Dust leaves a robot vacuum through a duct that ends just inside its shell. A collar on the shell continues the path to the outside. The joint between them must be tight.

- Both openings are 41.6 mm wide and face each other squarely. The collar's is 40.4 mm high, with corners of 1 mm radius; the duct's starts level with it and is 1 mm higher.
- The gap between duct and collar is 2.1 mm at mid-height. The duct's end leans slightly, which makes it 1.9 mm at the foot and 2.3 mm at the top.
- The collar's rim is 2.2 mm wide. The duct's end face is 1.6 mm wide at the top, 1.8 mm at the foot and 2 to 2.9 mm at the sides.
- The station sucks with about 15 kPa for some seconds at each emptying.
- At assembly the duct is already in place, and the shell with its collar comes down from above, so the rim slides across the joint.
- The two mouldings may be out of line by about 1 mm.
- Dry dust, indoors. 60,000 a year.

A soft ring that is thicker than the gap seals without any fastener. I take closed-cell foam of 3 mm. In the 2.1 mm gap it is squeezed by 30%, with 37% at the foot and 23% at the top, enough to follow both faces while the shell still slides down over it.

The inside matches the collar's opening, 41.6 x 40.4 mm. Only at the top does 1 mm of foam stand in the duct's opening. The ring is 3.6 mm wide. That covers the collar's 2.2 mm rim with 1.4 mm to spare on the outside. Where the rim is 1 mm out of line toward the opening, 1.2 mm of it still lies on foam. The section is also wider than it is thick, so the passing rim does not roll it over, provided that the ring is bonded to the duct over its whole width.

The duct's end face alone does not allow that. At top and foot it is narrower than the foam is thick, so the passing rim can roll the ring off it. At the top only 1.2 mm of the collar's rim has duct behind the foam, and 0.2 mm if the shell sits 1 mm low, so the joint may leak there. I therefore ask the designer of the duct and its lid for a flange round the mouth, flush with the end face, 1.6 mm thick and as wide as the ring: out to 48.8 x 47.6 mm, and at the top also 1 mm down into the opening, behind the foam that stands there. It backs the rim's whole 2.2 mm, and still 1.2 mm if the shell sits 1 mm low. The ring is drawn for that flange; until duct and lid have it, both risks remain.

A constant thickness and a plain outline suit a steel-rule die. The foam is cut straight from sheet, and the die costs little.

CAD program (CadQuery, mm):

```python
"""Duct gasket."""

import cadquery as cq

FLAP_Z0 = 34
FLAP_Z1 = 72
DUST_PORT_HALF = 20.8


def dust_mouth(more, height):
    y0, y1 = FLAP_Z0 - 0.4 - more, FLAP_Z1 + 2 + more
    return (
        cq.Workplane("XY")
        .center(0, (y0 + y1) / 2)
        .rect(2 * (DUST_PORT_HALF + more), y1 - y0)
        .extrude(height)
        .edges("|Z")
        .fillet(1 + more)
    )


gasket = dust_mouth(3.6, 3).cut(dust_mouth(0, 3))

result = gasket
```
